- Closes the opening in a mower's floor round the cutter's motor housing, which moves up and down through it.
- Datum: the top of the floor's collar, z = 0, on the opening's axis, mm.
- Opening: 124 across. Outside it, a ring clamps the part from radius 64 to 80; the ring's underside is at z 1.6. Its six spacers, 6 across, stand on a radius of 72, each round a 2.9 mm thread-forming screw into the plastic floor.
- Housing: round, 69.3 across at z 4. A cable tie 4.8 wide grips the part there, centred on z 5.
- Motion: 20 down and 35 up from the drawn middle, with up to 4.5 sideways.
- The cutter weighs 13 N and must sink by its own weight.
- Below, parts come up to z -15.
- Wet clippings, hosing, frost. 20,000 a year.

The part must be tight at both edges and almost forceless between them. Only a thin rolling wall does that, so it is compression moulded in soft EPDM, 1 mm thick, which stays supple in frost.

At full rise, the straight line from floor to housing is about 42 mm. Two waves, 12 mm deep, store close to 60 mm of wall in the 27 mm ring, so the rubber unrolls and doesn't stretch. The spare length also takes the sideways shift. The waves hang down to about z -11.5, clear of the parts below. I estimate at most 4 N of pull against the cutter's 13, to be tested.

The outer flange is 1.2 mm thick, which leaves 0.4 mm free under the ring. Only a ridge on it, 1 mm wide, stands up to z 2 all round at radius 66.5, and is clamped to 1.6, a squeeze of 20%. With a flat flange 2 mm thick, the screws couldn't do that: about 6500 mm² of solid rubber would lie under the ring, and at 0.8 MPa it would push back with 5 kN, over 800 N a screw, before friction adds its share. The threads would strip or the ring bow between the screws, and the outer edge couldn't be relied on to be tight. At about 1 MPa on 420 mm², the ridge pushes back with 70 N a screw. It lies 5.5 mm inside the screws, and the ring can tip on the spacers' outer edges, 3 mm outside them, so each screw may have to hold 70 × 8.5 / 3, some 200 N. At the screws the squeeze stays 20%. Midway between them the ring bows and twists by about 0.15 mm, which leaves 0.25 mm, some 12%, to be tested with a hose. The flange's six 6.4 mm holes pass the spacers. The inner edge is a straight neck up to z 9, which gives the tie its full width to grip.

The model, in FreeCAD:

```python
"""Bellows. Closes the floor round the cup, which its neck grips; z = 0 is the floor's collar. Of 45 Shore A, it bears 4 N of the cutter's 13 at most."""

import math
import FreeCAD as App
import Part
from FreeCAD import Vector

RIB_DRAFT = 0.7  # ribs, bosses and bores
CUT_Z = 40
CUP_R = 34
CUP_Z = (CUT_Z + 24, 195)
OPENING_R = 62
COLLAR_Z = 114
CLAMP_SCREW_R = 72
BELLOWS_WALL = 1


def tan(degrees):
    return math.tan(math.radians(degrees))


def polar(r, degrees, centre=(0, 0)):
    return (centre[0] + r * math.cos(math.radians(degrees)), centre[1] + r * math.sin(math.radians(degrees)))


def around(r, count, start=0, centre=(0, 0)):
    return [polar(r, start + 360 * k / count, centre) for k in range(count)]


def outline(points):
    """A closed upright wire in the XZ plane through corners (x, z, radius)."""
    spots, corners = [Vector(p[0], 0, p[1]) for p in points], []
    for k, p in enumerate(spots):
        come = (p - spots[k - 1]).normalize()
        go = (spots[(k + 1) % len(spots)] - p).normalize()
        turn = come.getAngle(go)
        r = (*points[k], 0)[2]
        leg = r * math.tan(turn / 2)
        inward = (go - come).normalize()
        corners.append((p - come * leg, p + inward * (r / math.cos(turn / 2) - r), p + go * leg, r))
    edges = []
    for (a, m, b, r), ahead in zip(corners, [*corners[1:], corners[0]]):
        if r:
            edges.append(Part.Arc(a, m, b).toShape())
        edges.append(Part.LineSegment(b, ahead[0]).toShape())
    return Part.Wire(edges)


def turned(profile):
    """A profile (r, z, corner radius) revolved about the Z axis."""
    return Part.Face(outline(profile)).revolve(Vector(0, 0, 0), Vector(0, 0, 1), 360)


def bore(d, z0, z1, at=(0, 0)):
    return Part.makeCylinder(d / 2, z1 - z0, Vector(at[0], at[1], z0))


def cup_r(z):
    return CUP_R + (z - CUP_Z[0]) * tan(RIB_DRAFT)


def ribbon(path, thickness):
    """The outline of a wall that follows a path of corners (x, y, radius)."""
    spots, sides = [Vector(p[0], p[1], 0) for p in path], ([], [])
    for k, p in enumerate(spots):
        come = (p - spots[k - 1] if k else spots[1] - p).normalize()
        go = (spots[k + 1] - p if k < len(path) - 1 else p - spots[k - 1]).normalize()
        out = Vector(-come.y - go.y, come.x + go.x, 0) * (thickness / 2 / (1 + come.dot(go)))
        turn = math.copysign(thickness / 2, come.cross(go).z)
        r = (*path[k], 0)[2]
        for side, s in zip(sides, (1, -1)):
            side.append((p.x + s * out.x, p.y + s * out.y, r and r - s * turn))
    return [*sides[0], *reversed(sides[1])]


def bellows_waves():
    neck = cup_r(COLLAR_Z + 4) + BELLOWS_WALL / 2
    return [(OPENING_R + 1, 1), (60.5, 1, 1.6), (58, -11, 1.6), (53.5, -11, 1.6), (51, 1, 1.6), (46.5, 1, 1.6), (44, -11, 1.6), (39.5, -11, 1.6), (neck, -2, 3),
        (neck + 0.1, 9)]


part = turned(ribbon(bellows_waves(), BELLOWS_WALL))
flange = bore(2 * (CLAMP_SCREW_R + 7), 0, 1.2).cut(bore(2 * OPENING_R, -1, 3))
part = part.fuse(flange).removeSplitter()
ridge = bore(2 * (OPENING_R + 5), 1, 2).cut(bore(2 * (OPENING_R + 4), 0, 3))  # ridge, all that the clamp ring squeezes
part = part.fuse(ridge).removeSplitter()
part = part.cut([bore(6.4, -1, 3, at) for at in around(CLAMP_SCREW_R, 6)])

result = part
Part.show(result)
```
